A robot's lift platform is guided at both ends. At each end one part joins the guides, the ball screw's nut and the platform's arms.

Datum: the part's middle (y), the lower guide blocks' centre (z).

- Four guide blocks at y = +-168, z = 0 and 140, each with M5 threads 32 x 36 mm apart.
- Nut housing behind the part at y = 48, z = 55, with M6 threads 52 x 24 mm apart; at the other end it is at y = -48.
- Two arms in front at y = +-202, z = -22, with M6 threads 20 mm apart. Each brings up to 520 N down, 58 mm ahead of the part.
- Rubber buffers meet the lower edge at z = -52.
- A fixed 72 mm brake on the screw's axis, with its seat, comes down to z = 114 at the top of travel.
- Six cables cross at y = -132, z = 73; their bracket and shield are screwed on beside them from behind, the bracket with M5 at y = -100, z = 4 and 24, the shield with M4 at y = -115, z = 58 and 88.
- A wall stands 16 mm in front of the blocks' faces.
- 120 a year.

Guide blocks and nut housing bolt to one flat face and the arms to the other, so I cut a plate 428 x 234 mm from 12.7 mm 6061. It rides on the lift, so aluminium saves load on the screws. Laser cutting gives the outline; the holes are drilled, countersunk or tapped, and the plate is anodised.

The thickness leaves 3.2 mm to the wall, so the screws for blocks and nut housing are countersunk flush. The arms' screws come from behind, where there is room. One arm's 520 x 0.058 = 30 N m goes into the guide blocks close beside it.

A notch 210 mm wide and 100 deep in the top edge lets the brake pass at full height. Its floor is at z = 82, 32 mm below the brake. A 15 x 50 mm slot passes the cables.

The nut housing's four holes are repeated on the other side of the middle, so the same plate serves both ends.

CAD program (FreeCAD, mm):

```python
"""End plate. Joins four guide blocks, a ball nut and two arms.
Drawn lying flat: x is the brief's y, y is the brief's z plus 390, and z = 0 is the face that the guide blocks bolt to."""

import FreeCAD as App
import Part
from FreeCAD import Vector

PLATE5 = 4.76
PLATE13 = 12.7
CLEAR = {3: 3.4, 4: 4.5, 5: 5.5, 6: 6.6, 8: 9, 10: 11}
SUNK_HEAD = 2.24  # head diameter of an ISO 10642 screw, in thread diameters
BOTH = (-1, 1)
SLOT_Y = 168
FLOOR_Z = 240
FLOOR_TOP = FLOOR_Z + PLATE5
TUBE = 38.1
TUBE_TOP = FLOOR_TOP + TUBE
BLOCK_Z = (390, 530)
BLOCK_SCREWS = (32, 36)
PIVOT_Y = -48
LIFT_DOWN = 30
BUFFER_HIGH = 25
NUT_Z = 425
NUT_HOUSING = (54, 68, 40)
HOUSING_SCREWS = (52, 24)
LOOP_Z = (1205, 400)
LOOP_SLOT = (44, 15)
LOOP_PASS_Y = 132.5
LOOP_PASS_Z = 463
LOOP_PASS_HIGH = 46
CHAIN_BRACKET_SCREWS, SHIELD_SCREWS = [(100, LOOP_Z[1] + z) for z in (-6, 14)], [(115, LOOP_PASS_Z + z) for z in (-15, 15)]
END_PLATE_Z = (TUBE_TOP + BUFFER_HIGH + LIFT_DOWN, 572)
END_PLATE_WIDE = 428
PLATFORM_Z = 419
BEAM_HIGH = 31.75
BEAM_Z = PLATFORM_Z - BEAM_HIGH
ARM_Y = 202
ARM_HIGH = 38.1
ARM_END_SCREWS = 20


def grid(long, wide, x=0, y=0):
    """The four corners of a rectangle."""
    return [(x + i * long / 2, y + j * wide / 2) for i in BOTH for j in BOTH]


def rounded_plate(long, wide, r, x, y):
    """A plate with rounded corners, centred on x and y."""
    box = Part.makeBox(long, wide, PLATE13, Vector(x - long / 2, y - wide / 2, 0))
    corners = [e for e in box.Edges if abs(e.CenterOfMass.z - PLATE13 / 2) < 0.01]
    return box.makeFillet(r, corners)


def holes(shape, d, points, deep):
    """Holes that go down from the points."""
    return shape.cut([Part.makeCylinder(d / 2, deep, Vector(x, y, z - deep)) for x, y, z in points])


def countersunk(shape, d, head, points, deep):
    """Holes with a countersink of 90 degrees."""
    shape = holes(shape, d, points, deep)
    high = (head - d) / 2
    return shape.cut([Part.makeCone(d / 2, head / 2, high, Vector(x, y, z - high)) for x, y, z in points])


def sunk_holes(shape, size, points, deep):
    """Clearance holes for ISO 10642 screws."""
    return countersunk(shape, CLEAR[size], SUNK_HEAD * size, points, deep)


ARM_Z = BEAM_Z - ARM_HIGH / 2
BLOCK_HOLES = [p for s in BOTH for high in BLOCK_Z for p in grid(*BLOCK_SCREWS, s * SLOT_Y, high)]
HOUSING_HOLES = grid(*HOUSING_SCREWS, PIVOT_Y, NUT_Z + NUT_HOUSING[2] / 2)
ARM_HOLES = grid(2 * ARM_Y, ARM_END_SCREWS, y=ARM_Z)

part = rounded_plate(END_PLATE_WIDE, END_PLATE_Z[1] - END_PLATE_Z[0], 5, 0, sum(END_PLATE_Z) / 2)
part = part.cut(rounded_plate(210, 200, 15, 0, END_PLATE_Z[1]))  # clears the screw's brake
part = part.cut(rounded_plate(LOOP_SLOT[1], LOOP_PASS_HIGH + 4, 3, -LOOP_PASS_Y, LOOP_PASS_Z))
part = sunk_holes(part, 5, [(y, z, PLATE13) for y, z in BLOCK_HOLES], PLATE13)
part = sunk_holes(part, 6, [(s * y, z, PLATE13) for s in BOTH for y, z in HOUSING_HOLES], PLATE13)
part = holes(part, CLEAR[6], [(y, z, PLATE13) for y, z in ARM_HOLES], PLATE13)
part = holes(part, 5, [(-y, z, PLATE13) for y, z in CHAIN_BRACKET_SCREWS], PLATE13)
part = holes(part, 4, [(-y, z, PLATE13) for y, z in SHIELD_SCREWS], PLATE13)

result = part
Part.show(result)
```
